On a drone, a 12 mm spray bar is turned by hand to aim its jets. Your part is fixed on the bar. It keeps the bar from sliding sideways and limits its swing to 120°, so that no jet can point at a rotor.

Measure from the bar's axis and from the middle of the bar. One part sits on each side, between the shim of a feed block at 13.8 and the face of a bearing at 21.0. A flat aluminium plate runs parallel to the bar, 17 from its axis, and can serve as an abutment. A lance tube ends 22 from the axis, so nothing may reach that far.

The jets' recoil passes through the axis, so the main turning load is the user's hand. The angle on the bar is set at assembly. It gets sprayed all day. Quantity: 200 a year.

The angle has to be adjustable at assembly and the bar must stay smooth for its seals, so this is a slit clamp ring, milled from 6061-T6 and bored to 12.04. It is 7 long, which leaves 0.1 of play at each face.

The ring is 20 outside and turns freely past the plate at 17. Two things reach beyond 17. The lugs of the pinch screw reach 19, and 19.7 at their rounded corners, and are one stop. An ear 5 wide, reaching 19.7, is the other. Both stay inside the 22 limit.

The lugs meet the plate 49° before they would point straight at it, the ear 32° before. The ear therefore sits 158° from the lugs one way round and 202° the other: 202 - 49 - 32 leaves about 120° of swing.

An M3 screw, 14 from the axis, closes the 1.5 mm slit. Fillets of 3.2 blend the ear and lugs into the ring.

CAD program (build123d, mm):

```python
"""Bar collar. x runs along the bar; x = 0 is the middle of the ring, 17.4 from the middle of the bar."""

from math import hypot
from build123d import *

CLEAR = {2: 2.4, 3: 3.4, 4: 4.5, 5: 5.5, 6: 6.6}
SLIP = 0.04
LEAD_IN = 0.5
SAW_W = 1.5
BAR_D = 12
BAR_COLLAR = dict(bore=BAR_D + SLIP, outer=20, length=7, lug_w=14, screw=3, screw_z=-14, boss=0, ear=(158, 19.7))
ABOVE, BELOW = (Align.CENTER, Align.CENTER, Align.MIN), (Align.CENTER, Align.CENTER, Align.MAX)


def facing(at, out):
    """A place whose z points along out."""
    return Plane(origin=at, z_dir=out).location


def drilled(holes):
    """Plain holes, and threads that run right through."""
    for at, along, d, depth in holes:
        with Locations(facing(Vector(at) - Vector(along) * 0.3, along)):
            Cylinder(d / 2, depth + 0.3, align=ABOVE, mode=Mode.SUBTRACT)


def collar_holes(lug_w, screw, screw_z, boss, **_):
    mouth, down = (0, lug_w / 2 + 5, screw_z), (0, -1, 0)
    return {"spot": [(mouth, down, max(8, 2 * screw - 0.5), 6)], "clear": [((0, lug_w / 2 - 1, screw_z), down, CLEAR[screw], lug_w / 2 - 1)],
            "taps": [((0, lug_w / 2 - 1, screw_z), down, screw, lug_w + 1), *[((0, boss, 0), down, 4, 8)] * bool(boss)]}


def collar(bore, outer, length, lug_w, screw, screw_z, boss, ear=None):
    """A slit clamp ring about x, with its lugs below. ear: the angle from the lugs to a stop ear, and its reach."""
    with BuildPart() as part:
        with BuildSketch(Plane.YZ) as ring:
            Circle(outer / 2)
            with Locations((0, screw_z + 5)):
                RectangleRounded(lug_w, 20, 2)
            if boss:
                with Locations((boss - 5, 0)):
                    RectangleRounded(10, lug_w, 1)
            if ear:
                with Locations(Rot(0, 0, ear[0] - 90)):
                    SlotOverall(ear[1], 5, align=(Align.MIN, Align.CENTER))
            fillet([v for v in ring.vertices() if abs(hypot(v.X, v.Y) - outer / 2) < 0.01 and abs(v.Y) > 1], 3.2)
            Circle(bore / 2, mode=Mode.SUBTRACT)
        extrude(amount=length / 2, both=True)
        chamfer([e for e in part.edges().filter_by(GeomType.CIRCLE) if abs(e.radius - bore / 2) < 0.01], LEAD_IN)
        Box(length, SAW_W, outer, align=BELOW, mode=Mode.SUBTRACT)
        for holes in collar_holes(lug_w, screw, screw_z, boss).values():
            drilled(holes)
    return part.part


result = collar(**BAR_COLLAR)
```
